The long side of a sheet-metal water tray needs a stiff top edge, which also holds a removable splash wall. The tray side is 2 mm stainless sheet. The edge member lies inside it, permanently fixed, between two cross members whose faces are 1,956 mm apart. The wall's three posts are held to its inner face by M5 screws at half its height, 870 mm to one side of its middle and 35 and 940 mm to the other. The screws reach 15 mm past that face. If someone leans on the wall with 100 N, each screw passes about 95 N sideways. Constant splashing. Quantity: twelve a year.

A 20 mm square tube with a 2 mm wall, in 304 like the tray, is enough. Taken as a beam with free ends, it sees about 53 N m from the three posts. At the middle hole that makes roughly 100 MPa, about half of yield. It would spring by about 13 mm if its ends really were free; the welds to the cross members and the tray side reduce that.

The 2 mm wall would hold only two and a half turns of M5 thread, so I drill three 7 mm holes for blind rivet nuts, through the inner wall only. Behind that face are 18 mm to the far wall, which gives room for the 15 mm of screw. The tube is sawn to 1,956 mm, drilled in a jig and pickled with the tray. Its rounded corners don't guard hands at the outer edge: the tray side ends level with the tube's top, so the sheet's cut edge has to be deburred.

CAD program (FreeCAD, mm):

```python
"""Side rim."""

import FreeCAD as App
import Part
from FreeCAD import Vector

RIVET_NUT = {5: (7, 12, 5), 8: (11, 20, 8)}  # with a reduced head: hole, length, plain part
TRAY_T = 2
TRAY_Y = (-760, 1240)
RIM, RIM_WALL, RIM_R = 20, 2, 3  # square tube of the rim and the wall frames
WALL_Y = (-640, 1190)
WALL_BAY = (WALL_Y[1] - WALL_Y[0] - 3 * RIM) / 2
LEFT = Vector(-1, 0, 0)
TRAY_L = TRAY_Y[1] - TRAY_Y[0]
TRAY_MID = sum(TRAY_Y) / 2


def bore(shape, points, out, d, depth):
    """Holes into the face that looks along out."""
    return shape.cut([Part.makeCylinder(d / 2, depth, p, out * -1) for p in points])


def rounded_bar(size, r, length):
    """A square bar along y, centred on the origin, with its long edges rounded."""
    bar = Part.makeBox(size, length, size, Vector(-size / 2, -length / 2, -size / 2))
    return bar.makeFillet(r, [e for e in bar.Edges if e.BoundBox.YLength > length / 2])


def rim_tube(length):
    outer = rounded_bar(RIM, RIM_R, length)
    inner = rounded_bar(RIM - 2 * RIM_WALL, RIM_R - RIM_WALL, length)
    return outer.cut(inner)


WALL_POST_Y = [WALL_Y[0] + RIM / 2 + k * (WALL_BAY + RIM) for k in range(3)]


def make_side_rim():
    tube = rim_tube(TRAY_L - 2 * TRAY_T - 2 * RIM)
    points = [Vector(-RIM / 2, y - TRAY_MID, 0) for y in WALL_POST_Y]
    return bore(tube, points, LEFT, RIVET_NUT[5][0], RIM_WALL)


result = make_side_rim()
Part.show(result)
```
